This floor closes a gear case over a hot muffler and carries two upright shafts. With the output axis as origin, x toward the pinion and the case's rim as z = 0, the rim spans x −33 to 40 and y ±31, less the corner x < −14, y < −9, with 2 mm walls, but 3 mm along y 31; the 8 mm output shaft, with an O-ring in a 5.7 mm groove at z −4, loads its bearing with 450 N and has an arm below z −8.75, while the pinion's 4 mm pivot at x 16.5 ends at z −3.5 and brings 190 N; three 7.08 mm tubes pass at (31, ±25) and (−26, 0), inside 11.5 mm bosses of the case that end at z 0, and a support lies at z −4 with openings of 36 and 11 mm round the axes. A gear sector stops 98° either side of +x against rubber pads, 8.5° long when squeezed, at 9.8 mm radius and joined by a 1.5 mm strap, with 310 N, under a worm at z 5. It sees 155 °C and spray; 3,000 a year.

At 155 °C with bearings to carry, I choose PPS with 40% glass, injection-moulded, so that floor, bearings and stops come out in one piece.

The floor is 2 mm thick. The output bearing hangs down to z −8.5, as deep as the arm allows, with an 8.15 mm bore; its mouth has a 20° lead-in, 1 mm long, so that the O-ring isn't cut going in. The pinion's hole is blind, 4 mm deep, and needs no seal.

A lip 2.5 mm high locates the plate inside the case's walls with 0.15 mm for adhesive, and stops short of the bosses round the mounting tubes. The tubes' holes are 7.2 mm.

The stop is a curved rib, 5 mm wide and 4.5 mm high, so it passes under the worm. Its ends stand 8.5° beyond the sector's end positions and back the pads. A 1.3 mm slot along it grips the strap.

The part in FreeCAD (millimetres):

```python
"""Bottom plate."""

import FreeCAD as App
import Part
from FreeCAD import Vector
from math import radians, tan

TRAVEL = 90
JOURNAL_D = 8
MODULE = 0.6
PINION_TEETH = 11
GEAR_TEETH = 44
SECTOR_TEETH = 13
WHEEL_X = MODULE * (PINION_TEETH + GEAR_TEETH) / 2
SECTOR_HALF = 180 * SECTOR_TEETH / GEAR_TEETH
PIVOT_D = 4
PIVOT_L = 3.5
PIVOT_HOLE = PIVOT_D + 0.15
WALL, DRAFT = 2, 1
MOUNT_HOLE = 7.2
BASE_R = 4
BASE_LEFT, BASE_STEP, BASE_RIGHT, BASE_EAR_Y, BASE_END = -33, -14, 40, -9, 31
MOUNTS, MOUNT_BOSS_D = [(31, -25), (31, 25), (-26, 0)], 11.5
BEARING_L, BEARING_D, BEARING_HOLE = 8.5, 12.5, JOURNAL_D + 0.15
LEAD_IN = 1
LEAD_IN_ANGLE = 20
FLARE = LEAD_IN * tan(radians(LEAD_IN_ANGLE))
STOP_R, STOP_W, STOP_H = 9.8, 5, 4.5  # a rib round the output shaft, whose ends back the buffer's pads
PAD_SEAT = 8.5
STRAP_Z = 2
STRAP_SLOT = 1.3
LIP_H, LIP_T, BOND_LINE = 2.5, 1.4, 0.15
SEAT_WALL = 3
ROOM_END = BASE_END + WALL - SEAT_WALL

DOWN = Vector(0, 0, -1)


def footprint(height, inset=0, rear=BASE_END):
    left, step, right = BASE_LEFT + inset, BASE_STEP + inset, BASE_RIGHT - inset
    front, ear = -BASE_END + inset, BASE_EAR_Y + inset
    corners = [(step, front), (right, front), (right, rear - inset), (left, rear - inset), (left, ear), (step, ear)]
    outline = Part.makePolygon([Vector(x, y, 0) for x, y in corners + corners[:1]])
    solid = Part.Face(outline).extrude(Vector(0, 0, height))
    notch = Vector(step, ear, height / 2)
    edges = [
        e
        for e in solid.Edges
        if e.BoundBox.ZLength > height / 2 and e.CenterOfMass.distanceToPoint(notch) > 0.01
    ]  # all but the notch
    return solid.makeFillet(max(BASE_R - inset, 0.5), edges)


def post(d, height, x=0):
    """A drafted round post that hangs from the plate, d across at its lower end."""
    return Part.makeCone(d / 2 + height * tan(radians(DRAFT)), d / 2, height, Vector(x, 0, 0), DOWN)


def stop_arc(width, height, short):
    """A drafted band round the output shaft that ends short degrees before the sector's flanks, at both ends of their travel."""
    start = SECTOR_HALF + TRAVEL / 2 + short
    outer, inner = STOP_R + width / 2, STOP_R - width / 2
    narrowing = height * tan(radians(DRAFT))
    band = Part.makeCone(outer, outer - narrowing, height).cut(Part.makeCone(inner, inner + narrowing, height))
    # each end is the leaning face of a large block
    block = Part.makeBox(4 * outer, 2 * outer, 3 * height, Vector(-2 * outer, 0, -height))
    block = block.rotated(Vector(), Vector(1, 0, 0), -DRAFT)
    for angle in (start, 180 - start):
        band = band.common(block.rotated(Vector(), Vector(0, 0, 1), angle))
    return band


# lip that locates it in the housing and laps the bonded seam
lip = footprint(LIP_H, WALL + BOND_LINE, ROOM_END).cut(footprint(LIP_H, WALL + BOND_LINE + LIP_T, ROOM_END))
for x, y in MOUNTS:
    lip = lip.cut(Part.makeCylinder(MOUNT_BOSS_D / 2 + 2 * BOND_LINE, LIP_H, Vector(x, y, 0)))
for y in (-BASE_END, BASE_END):
    lip = lip.cut(Part.makeCylinder(MOUNT_BOSS_D, LIP_H, Vector(BASE_RIGHT, y, 0)))

plate = footprint(WALL).translated(Vector(0, 0, -WALL)).fuse(lip)
plate = plate.fuse(stop_arc(STOP_W, STOP_H, PAD_SEAT))  # the two end stops
strap = Part.makeCylinder(STOP_R + STRAP_SLOT / 2, STOP_H, Vector(0, 0, STRAP_Z)).cut(
    Part.makeCylinder(STOP_R - STRAP_SLOT / 2, STOP_H, Vector(0, 0, STRAP_Z))
)
plate = plate.cut(strap)

# bearings of the output shaft and the pinion
plate = plate.fuse(post(BEARING_D, BEARING_L)).fuse(post(PIVOT_HOLE + 4, PIVOT_L + WALL, WHEEL_X))
plate = plate.cut(Part.makeCylinder(BEARING_HOLE / 2, BEARING_L - LEAD_IN, Vector(), DOWN))
plate = plate.cut(Part.makeCylinder(PIVOT_HOLE / 2, PIVOT_L + 0.5, Vector(WHEEL_X, 0, 0), DOWN))
lead_in = Part.makeCone(BEARING_HOLE / 2 + FLARE, BEARING_HOLE / 2, LEAD_IN, Vector(0, 0, -BEARING_L))
plate = plate.cut(lead_in)

for x, y in MOUNTS:
    plate = plate.cut(Part.makeCylinder(MOUNT_HOLE / 2, 2 * WALL, Vector(x, y, 0), DOWN))

result = plate.removeSplitter()
Part.show(result)
```
